A machine that grows diamond from gas mixes its gases in a manifold. Five thin tubes link the manifold to the valves above it. This part gives a tube an end that can be unscrewed.

- Datum: the sealing plane, facing up.
- Above: a 1/4 inch face-seal gland with a gasket and a 4.6 mm bore. Its female nut, 9/16-18, reaches 11 mm below the plane.
- Below: a 316L tube, 6.35 mm outside with a 0.9 mm wall, on the same axis. It starts 28 mm below the plane.
- The next line stands 50 mm away.
- The nut is tightened with a spanner, and its torque must not reach the tube.
- Inside: hydrogen, methane, oxygen and nitrogen, at times below atmospheric pressure. No leak is allowed.
- Number: 100 a year.

One end has to come apart and the other never does, so I make a male face seal above and a plain weld end below. The material is 316L, like the tube that it is welded to.

I turn it from 16 mm hexagon bar, so the spanner flats come with the stock. They lie 15.7 to 22 mm behind the sealing plane, 4.7 mm clear of the nut's rim. A second spanner there takes the nut's torque before it reaches the weld.

The sealing bead stands 0.4 mm proud of the face around it. It is cut in the same chucking as the 9/16-18 thread, so the nut pulls it square onto the gasket. The thread is 8.2 mm long.

The last 6 mm are 6.35 mm outside with a 4.6 mm bore. That wall of 0.88 mm meets the tube's 0.9 mm almost edge to edge, and the bore runs on with hardly a step to hold gas.

The part in CadQuery (millimetres):

```python
"""Manifold stub. A spanner on its hexagon keeps the nut's torque from the weld."""

import math

import cadquery as cq

FACE_SEAL = 14.29  # 1/4 face seal, 9/16-18
GAS_TUBE = 6.35
GAS_STUB_L = 28
GAS_STUB_HEXAGON = (16, 15.7, 22)  # across flats; from and to, behind the bead


def face_seal_end(length):
    """A male 1/4 face seal whose bead looks along z, not yet bored."""
    profile = [(0, -0.4), (6.6, -0.4), (7.5, 0), (8.2, 0), (9.1, -0.4), (12.2, -0.4), (12.2, -4.8), (FACE_SEAL, -4.8), (FACE_SEAL, -13), (12, -13), (12, -length), (0, -length)]
    return (
        cq.Workplane("XZ")
        .polyline([(d / 2, z) for d, z in profile])
        .close()
        .revolve(360, (0, 0, 0), (0, 1, 0))
    )


flats, start, end = GAS_STUB_HEXAGON
hexagon = (
    cq.Workplane("XY", origin=(0, 0, -start))
    .polygon(6, flats / math.cos(math.pi / 6))
    .extrude(start - end)
)
tube = cq.Workplane("XY", origin=(0, 0, -end)).circle(GAS_TUBE / 2).extrude(end - GAS_STUB_L)
bore = cq.Workplane("XY").circle(4.6 / 2).extrude(-GAS_STUB_L)

result = face_seal_end(start).union(hexagon).union(tube).cut(bore)
```
